Needed: the last rigid part of a robot finger, between its middle joint and its soft tip. 200 a year.

Datum: the middle joint's pin; y toward the back of the hand, z along the open finger. All pins are 3 mm, with barbs of 3.15 mm on the last 2.1 mm of one end, and run across the finger.

- The previous segment ends in two tongues, 8.9 mm wide over both and 4.2 mm apart, with a radius of 3.7 mm, bored to turn on the pin. This part bends 64° toward the palm.
- A link 3 mm thick, with an eye of 3 mm radius that turns on its pin, pulls at (−10.4, 5.8). With the finger open, its other end is at (3.8, −30.7).
- The fingertip, 11.3 mm in diameter, sits at (−4.8, 11.1), leaning 25° toward the palm. Its socket is 4.3 mm across the finger, 5.8 mm deep in the other direction and 7.4 mm long. An M2 screw enters from the side, 3.8 mm from the seat.
- 3 N pushes the tip back, 19 mm from its seat. Side knocks there reach 8 N.
- Fingers are spaced at 17 mm.

With 3 N on the tip, the link pulls 3 × 28.3/7.6 = 11 N, so the two pins need firm seats close together. One block, 14 mm wide, holds both. It is PETG, printed on its back so that the layers run along the finger.

A 9.4 mm slot takes the tongues and leaves cheeks of 2.3 mm. Both pins are pressed into this part, in bores reamed to 2.97 mm, since the tongues and the link turn on them. On the palm side a barrel carries the link's pin, with a 3.5 mm gap for the link. At the barrel, the bore's first 2.2 mm are reamed to 3.08 mm, so the pin's barbs don't split the thin wall between its layers.

The tip goes on a tenon of 4 × 5.5 × 7 mm with an M2 brass insert, so the screw can be undone often. A side knock puts 8 × 15.2/6.7 = 18 MPa on the tenon at the insert's hole, which is to be tested.

CAD program (CadQuery, mm):

```python
"""Outer segment. The datum, the middle joint's pin, lies at y = 0, z = 92.5."""

import math
import cadquery as cq

TIGHT = 2.97
BARB_SEAT_D, BARB_SEAT_L = 3.08, 2.2  # reamed under the barbs in a finger's thin eyes, which a deeper bite would split between the layers
LEAD_IN = 0.3
SIDE_PLAY = 0.25
M2_INSERT_D = 3
FINGER_W = 14
FORK_SLOT = 9.4
MIDDLE = (0, 92.5)
LINK_END = (-10.4, 98.3)
LINK_T = 3
LINK_EYE_R = 3
LINK_SEAT = LINK_T + 2 * SIDE_PLAY
OUTER_CHEEK_R = 4.8
SHOULDER = (3, 87)
WEB_FRONT = 1.3
TIP_BASE, TIP_LEAN = (-4.8, 103.6), 25
TENON = (4, 5.5, 7)
TIP_SCREW_Z = 3.8
CORE_D = 9.5
CAP_WALL = 0.9


def side_plane(width):
    """The side of a piece of this width, centred on x = 0; extrude by the width."""
    return cq.Workplane("YZ", origin=(-width / 2, 0, 0))


def lozenge(a, radius_a, b, radius_b, width):
    """Two circles and the tangents between them."""
    heading = math.atan2(b[1] - a[1], b[0] - a[0])
    side = math.acos((radius_a - radius_b) / math.dist(a, b))

    def touch(c, r, way):
        return (c[0] + r * math.cos(heading + way * side), c[1] + r * math.sin(heading + way * side))

    return (
        side_plane(width)
        .moveTo(*touch(a, radius_a, -1))
        .lineTo(*touch(b, radius_b, -1))
        .threePointArc(touch(b, radius_b, 0), touch(b, radius_b, 1))
        .lineTo(*touch(a, radius_a, 1))
        .threePointArc(touch(a, -radius_a, 0), touch(a, radius_a, -1))
        .close()
        .extrude(width)
    )


def bore(at, mouth, *steps):
    """A cutter along -x with a lead-in chamfer at its mouth; each step is a diameter and the depth it reaches."""
    points = [(0, 0), (0, mouth / 2)]
    start = (mouth - steps[0][0]) / 2
    for d, depth in steps:
        points += [(-start, d / 2), (-depth, d / 2)]
        start = depth
    points.append((-start, 0))
    return cq.Workplane("XY", origin=at).polyline(points).close().revolve(360, (0, 0), (1, 0))


def on_tip(y, z):
    """The (y, z) of a point given in the fingertip's leaning frame."""
    lean = math.radians(TIP_LEAN)
    return (
        TIP_BASE[0] + y * math.cos(lean) - z * math.sin(lean),
        TIP_BASE[1] + y * math.sin(lean) + z * math.cos(lean),
    )


front, back = (on_tip(side * (CORE_D / 2 + CAP_WALL), 0) for side in (-1, 1))
rear, roof = MIDDLE[0] + OUTER_CHEEK_R, MIDDLE[1] + 7.5

body = (
    side_plane(FINGER_W)
    .polyline([LINK_END, MIDDLE, (rear, MIDDLE[1]), (rear, roof - 1), back, front])
    .close()
    .extrude(FINGER_W)
    .edges(cq.selectors.NearestToPointSelector((0, rear, roof - 1)))
    .fillet(5)
    .union(lozenge(MIDDLE, OUTER_CHEEK_R, LINK_END, LINK_EYE_R, FINGER_W))
)

# room for the tongues, between the link's barrel and the back wall
fork_slot = (
    side_plane(FORK_SLOT)
    .polyline([
        (LINK_END[0] - 2 * LINK_EYE_R, SHOULDER[1] - 1),
        (rear, SHOULDER[1] - 1),
        (rear, MIDDLE[1] + 4.3),
        (WEB_FRONT, MIDDLE[1] + 4.3),
        (WEB_FRONT, roof),
        (LINK_END[0] + LINK_EYE_R + 1, roof),
        LINK_END,
    ])
    .close()
    .extrude(FORK_SLOT)
    .cut(side_plane(FORK_SLOT).moveTo(*LINK_END).circle(LINK_EYE_R).extrude(FORK_SLOT))
)
link_seat = lozenge(LINK_END, LINK_EYE_R + 0.3, (LINK_END[0] - 5, LINK_END[1]), LINK_EYE_R + 0.3, LINK_SEAT)

# The blade that a fingertip is screwed to.
tenon = (
    cq.Workplane("XY")
    .box(*TENON, centered=(True, True, False))
    .faces(">Z")
    .edges()
    .chamfer(0.5)
    .rotate((0, 0, 0), (1, 0, 0), TIP_LEAN)
    .translate((0, *TIP_BASE))
)

segment = (
    body.cut(fork_slot)
    .cut(link_seat)
    .union(tenon)
    .cut(bore((FINGER_W / 2, *MIDDLE), TIGHT + 2 * LEAD_IN, (TIGHT, FINGER_W)))
    # The wider first step of a finger pin's bore; the shank is pressed in beyond it.
    .cut(bore((FINGER_W / 2, *LINK_END), TIGHT + 2 * LEAD_IN, (BARB_SEAT_D, BARB_SEAT_L), (TIGHT, FINGER_W)))
    .cut(bore((TENON[0] / 2, *on_tip(0, TIP_SCREW_Z)), M2_INSERT_D + 0.2, (M2_INSERT_D, TENON[0])))
)

result = segment
```
